Each row of forks on a bag gripper hangs from a turning shaft by two arms. This is the arm without the cylinder. Origin on the shaft axis, u towards the bag, w up; the inner face looks along the shaft to the other arm.

Shaft 25, with an 8 × 7 key pointing up. A 50 diameter hub lies on the inner face, with six screws M5 on a 38 circle, the first at 0°. A 12 thick cross tie butts on the same face, centred on u −10, tapped M6 at w −41 and −91. The forks' bar bears against u 6 from w −223 to −171, in a slot 15.1 wide, tapped M6 at w −182 and −212.

A moving plate comes as near as u 40 beside the bar. A locked rod ties this row to the opposite one, so if a fork's tip catches, both rows' cylinders push on it: 105 N m from its own and up to 150 N m through the rod. If it catches at this end, the full 255 N m comes through this arm, as 1100 N at u 232. 120 a year.

The bar's slot sets the thickness: 15 mm precision plate, within 0.1, 6061-T6. I cut it oversize by laser and mill it all round, then mill the face's seat and holes, broach the keyway and drill the edge in a jig.

The head is about as large as the hub. It takes the 25 bore, a keyway at the top and six blind M5 threads 9.5 deep. Below, the leg narrows to 35 deep, from u −29 to 6, where its front edge forms the seat for the bar. Its back edge bends outward at w −100, with a radius of 20 in the bend.

The tie's screws pass through the face. The bar's pass through the leg's depth in 6.6 holes, and two more such holes lie above them at w −137 and −160. These are the weak sections: 8.4 × 35 mm is left, 1715 mm³. The caught tip bends the leg with 1100 N × 0.244 m = 268 N m, which gives 156 MPa, against a yield of about 275. A leg 25 deep would have only 875 mm³ there, and 264 N m would give 302 MPa: it would stay bent. The extra 10 lies at the back, clear of the moving plate, and the bar's screws are M6 × 45 to suit. Anodised, seats masked.

The model, in build123d:

```python
"""Plain arm. x is u and y is w; the inner face lies on z = 15."""

from math import cos, radians, sin
from build123d import *

PITCH = {4: 0.7, 5: 0.8, 6: 1, 8: 1.25, 10: 1.5, 12: 1.75}
CLEAR = {4: 4.5, 5: 5.5, 6: 6.6, 8: 9, 10: 11, 12: 13}
LEAD = 0.5
THICK = 15
BUSH_D = 20
SHAFT_D = 25
HUB_KEY = (8, 7, 36)
KEY_PROUD = {8: 3.3, 6: 2.8}
HUB_PCD = 38
HUB_SCREWS = 6
HUB_THREAD = 9.5
LEVER_PIN = (-36, 55)
TIE_U = -10
TIE_SCREW_W = (-41, -91)
TINE_BAR_U = 6
TINE_BAR_W = (-223, -171)
TINE_SCREW_W, ARM_HOLE_W, ARM_BACK = (-182, -212), (-137, -160), -29  # the leg is 35 deep, for a caught tip
ARM_LEG = [(-22, -100, 20), (ARM_BACK, -125, 0), (ARM_BACK, TINE_BAR_W[0], 2), (TINE_BAR_U, TINE_BAR_W[0], 0), (TINE_BAR_U, -118, 6), (20, -108, 3), (20, -28, 30)]
PLAIN_ARM = [*ARM_LEG, (25, -8, 15), (24, 24, 8), (-28, 24, 8)]


def outline(corners):
    """A polygon of (x, y, corner radius)."""
    with BuildSketch() as sketch:
        Polygon(*[c[:2] for c in corners], align=None)
        for x, y, radius in corners:
            if radius:
                fillet(sketch.vertices().sort_by_distance((x, y, 0))[0], radius)
    return sketch.sketch


def aim(point, way):
    """A place at point whose z axis points that way."""
    return Plane(point, z_dir=way).location


def ring(pcd, count, start=0):
    return [(pcd / 2 * cos(radians(start + 360 * k / count)), pcd / 2 * sin(radians(start + 360 * k / count))) for k in range(count)]


def level(points, z):
    return [(x, y, z) for x, y in points]


DOWN = (Align.CENTER, Align.CENTER, Align.MAX)
PX = (1, 0, 0)
PZ = (0, 0, 1)


def drilled(points, face, d, depth):
    """Holes that start at these points of a face that looks that way."""
    with Locations(*[aim(p, face) for p in points]):
        Cylinder(d / 2, depth, align=DOWN, mode=Mode.SUBTRACT)


def tapped(points, face, size, depth):
    """Blind threads, with the tap drill three pitches deeper."""
    drilled(points, face, size, depth)
    drilled(points, face, {4: 3.3, 5: 4.2, 6: 5, 8: 6.8, 10: 8.5, 12: 10.2}[size], depth + 3 * PITCH[size])


def seat(point, face, d, depth):
    """A reamed or bored seat with its lead-in."""
    drilled([point], face, d, depth)
    with Locations(aim(point, face)):
        Cone(d / 2, d / 2 + LEAD, LEAD, align=DOWN, mode=Mode.SUBTRACT)


def keyway(angle, bore, width, height):
    """Through a hub that stands on z = 0, at that angle from +x."""
    with Locations(Rot(0, 0, angle)):
        Box(bore / 2 + KEY_PROUD[width], width, height, align=(Align.MIN, Align.CENTER, Align.MIN), mode=Mode.SUBTRACT)


corners = PLAIN_ARM
inside = PZ
lever = False

z = THICK if inside == PZ else 0
with BuildPart() as plate:
    extrude(outline(corners), THICK)
    seat((0, 0, z), inside, SHAFT_D, THICK)
    keyway(90, SHAFT_D, HUB_KEY[0], THICK)
    if lever:
        seat((*LEVER_PIN, z), inside, BUSH_D, THICK)
    tapped(level(ring(HUB_PCD, HUB_SCREWS), z), inside, 5, HUB_THREAD)
    drilled([(TIE_U, w, THICK) for w in TIE_SCREW_W], PZ, CLEAR[6], THICK)
    drilled([(TINE_BAR_U, w, THICK / 2) for w in TINE_SCREW_W + ARM_HOLE_W], PX, CLEAR[6], TINE_BAR_U - ARM_BACK)

result = plate.part
```
